Ten bearing housings a year are needed for a rover's wheels. Each fits from outside into the body's side and carries one wheel.

Datum: the mounting face, on the axle's line; outboard positive.

- Behind the face is a 5 mm metal ring, bored 22.3. Behind that, a motor mount bored 22 H7 starts at −5.
- The mount has four M3 threads, evenly spaced on a 34 mm circle. Two 2.5 mm dowels, 28 mm apart on a line at 45° to the threads, stand 2.5 mm out of the face.
- The body's recess is 42.8 mm in diameter and 3 mm deep; a film with a 21 mm hole covers it.
- Two 688 bearings (16 mm outside, 5 wide) at −5 to 0 and 10 to 15, with a spacer between.
- A wave washer and a circlip on the axle, at 15 to 17. They turn with it, and go on from outboard after the axle; opened for that, the circlip is 14.7 mm across.
- A shaft seal, 16 × 4.
- The turning hub has a skirt bored 20.4, from 7 to 23.5.
- 65 N across the axle at 35. Fine dust outside.

The bearings must line up with each other and with the motor behind. Both therefore lie in one 16 H7 bore, turned in the same chucking as the 21.97 h7 pilot and the flange face. The pilot is 8 mm long: it passes the ring and enters the mount by 3 mm.

The bearing stack is held between a 14.8 mm land and a retaining ring in a groove, so it loads from inboard. The seal has its own 16 mm seat at the outer end.

The nose is 19.6 mm in diameter and ends at 22, which leaves a labyrinth gap of 0.4 mm under the skirt. Its wall is 1.8 mm over the bearing. At the flange, 65 × 32 = 2.1 N·m gives only 5 MPa, so 6061 is ample. The 42 × 3 mm flange fills the recess, and countersunk screws keep it flush under the film.

CAD program (FreeCAD, mm):

```python
"""Drive housing. Both bearings lie in one bore, between its land and a retaining ring.

z runs outboard from the pilot's inboard end, so the mounting face is at z = 8.
Sizes that end in _AT run from the rover's middle, where z = 0 lies at 106.
"""

import FreeCAD as App
import Part
from FreeCAD import Vector
from math import cos, radians, sin

CLEAR = {2: 2.4, 3: 3.4, 4: 4.5, 5: 5.5}  # ISO 273 medium
SINK_D = 6.72
LEAD_IN = 0.4
DOWEL_CLEAR = 2.8
BEARING_OD = 16
BEARING_W = 5
SPACER_L = 10
FLANGE_D, FLANGE_T, FLANGE_PCD, PILOT_D, PILOT_PLAY, PILOT_L, NOSE_D, NOSE_L = 42, 3, 34, 22, 0.03, 8, 19.6, 19
LAND_D = 14.8
SEAL_W = 4
RETAINER_D = 16.8
RETAINER_T = 1
RETAINER_GROOVE = 1.1
END_PLAY = 0.1
DOWEL_PITCH = 28
HEAD_L = 5
SHOULDER_L = 4
AXLE_AT = 100
HOUSING_AT = 106
BEARINGS_AT = [AXLE_AT + HEAD_L + SHOULDER_L + k * (BEARING_W + SPACER_L) for k in (0, 1)]
WAVE_AT, RETAINER_AT = BEARINGS_AT[1] + BEARING_W, BEARINGS_AT[0] - END_PLAY - RETAINER_T
HOUSING_L = PILOT_L + FLANGE_T + NOSE_L
FLANGE_HOLES = [(FLANGE_PCD / 2 * cos(radians(a)), FLANGE_PCD / 2 * sin(radians(a))) for a in range(45, 360, 90)]
DOWELS = [(way * DOWEL_PITCH / 2, 0) for way in (-1, 1)]


def circles(shape, *wanted):
    """The round edges about z with these diameters and heights."""
    return [e for e in shape.Edges if isinstance(e.Curve, Part.Circle)
            and any(abs(2 * e.Curve.Radius - d) < 0.001 and (e.Curve.Center - Vector(0, 0, z)).Length < 0.001 for d, z in wanted)]


housing = Part.makeCylinder((PILOT_D - PILOT_PLAY) / 2, PILOT_L)
housing = housing.fuse(Part.makeCylinder(FLANGE_D / 2, FLANGE_T, Vector(0, 0, PILOT_L)))
housing = housing.fuse(Part.makeCylinder(NOSE_D / 2, NOSE_L, Vector(0, 0, PILOT_L + FLANGE_T))).removeSplitter()
housing = housing.cut(Part.makeCylinder(LAND_D / 2, HOUSING_L))
housing = housing.cut(Part.makeCylinder(BEARING_OD / 2, WAVE_AT - HOUSING_AT))
housing = housing.cut(Part.makeCylinder(BEARING_OD / 2, SEAL_W, Vector(0, 0, HOUSING_L - SEAL_W)))
housing = housing.makeChamfer(LEAD_IN, circles(housing, (PILOT_D - PILOT_PLAY, 0), (BEARING_OD, 0), (FLANGE_D, PILOT_L), (NOSE_D, HOUSING_L), (BEARING_OD, HOUSING_L)))
housing = housing.cut(Part.makeCylinder(RETAINER_D / 2, RETAINER_GROOVE, Vector(0, 0, RETAINER_AT - HOUSING_AT)))
for x, y in FLANGE_HOLES:
    housing = housing.cut(Part.makeCylinder(CLEAR[3] / 2, FLANGE_T, Vector(x, y, PILOT_L)))
    housing = housing.cut(Part.makeCone(0, SINK_D / 2, SINK_D / 2, Vector(x, y, PILOT_L + FLANGE_T - SINK_D / 2)))
for x, y in DOWELS:
    housing = housing.cut(Part.makeCylinder(DOWEL_CLEAR / 2, FLANGE_T, Vector(x, y, PILOT_L)))

result = housing
Part.show(result)
```
